A meat pan is kept hot in a shallow water bath. Something must hold the pan above the heating element and let the water circulate. It should lift out for cleaning without tools.

The bath is 374 mm wide and 368 mm long inside, with a flat floor. The element is a straight rod, 12.5 mm thick. It runs front to back, 165 mm left of the middle, its axis 15 mm above the floor.

The pan is 356 × 350 mm with upright walls 53 mm high. Its underside must sit 28 mm above the bath's floor, or the lids won't close. Pan and meat weigh about 7 kg.

Hot water, salt and fat are always present. Yearly need: 200.

A plain bridge does this: one sheet with two sides folded down as legs, standing loose in the bath. I laser-cut it from 1 mm stainless 304.

It is 360 mm wide and 356 mm long, which leaves 6 to 7 mm all round to lift it out. It stands 28 mm high. Its underside clears the element by nearly 6 mm, and the left leg passes outside the rod with about 8 mm to spare.

Forty-nine holes at 45 mm pitch, all but two of them 11 mm wide, let hot water and steam rise to the pan. The front and back are open, so water also flows in from there.

The hands need a hold to lift the tray out. A finger is some 15 to 20 mm thick: it enters neither the 11 mm holes nor the gap round the tray, which is 12 mm at the front even with the tray pushed right back. So the middle hole of the front row and that of the back row are 25 mm wide and take a finger each, with 27 mm of room beneath for its tip. All cut edges are deburred before folding.

The sheet alone would sag in the middle under 7 kg. It doesn't have to carry that: the pan's own 53 mm walls span the width and bring the weight down close to the legs.

The model, in CadQuery:

```python
"""Perforated tray. Stands in the water over the element and carries the meat pan.

z = 0 is the underside of the bath's 1 mm floor, so the legs stand at z = 1 and the pan at z = 29.
"""

import cadquery as cq

THIN = 1
BEND_RADIUS = 1
TRIVET_HEIGHT = 29

inside = (
    cq.Workplane("XY", origin=(0, 0, THIN))
    .box(360 - 2 * THIN, 356, TRIVET_HEIGHT - 2 * THIN, centered=(True, True, False))
    .edges("|Y and >Z")
    .fillet(BEND_RADIUS)
)

piece = (
    cq.Workplane("XY", origin=(0, 0, THIN))
    .box(360, 356, TRIVET_HEIGHT - THIN, centered=(True, True, False))
    .edges("|Y and >Z")
    .fillet(BEND_RADIUS + THIN)
    .cut(inside)
)

piece = (
    piece.faces(">Z")
    .workplane(origin=(0, 0, TRIVET_HEIGHT))
    .rarray(45, 45, 7, 7)
    .hole(11, THIN)
)
piece = (
    piece.faces(">Z")
    .workplane(origin=(0, 0, TRIVET_HEIGHT))
    .rarray(1, 270, 1, 2)
    .hole(25, THIN)  # finger holes to lift it out by; all cut edges are deburred before folding
)

result = piece
```
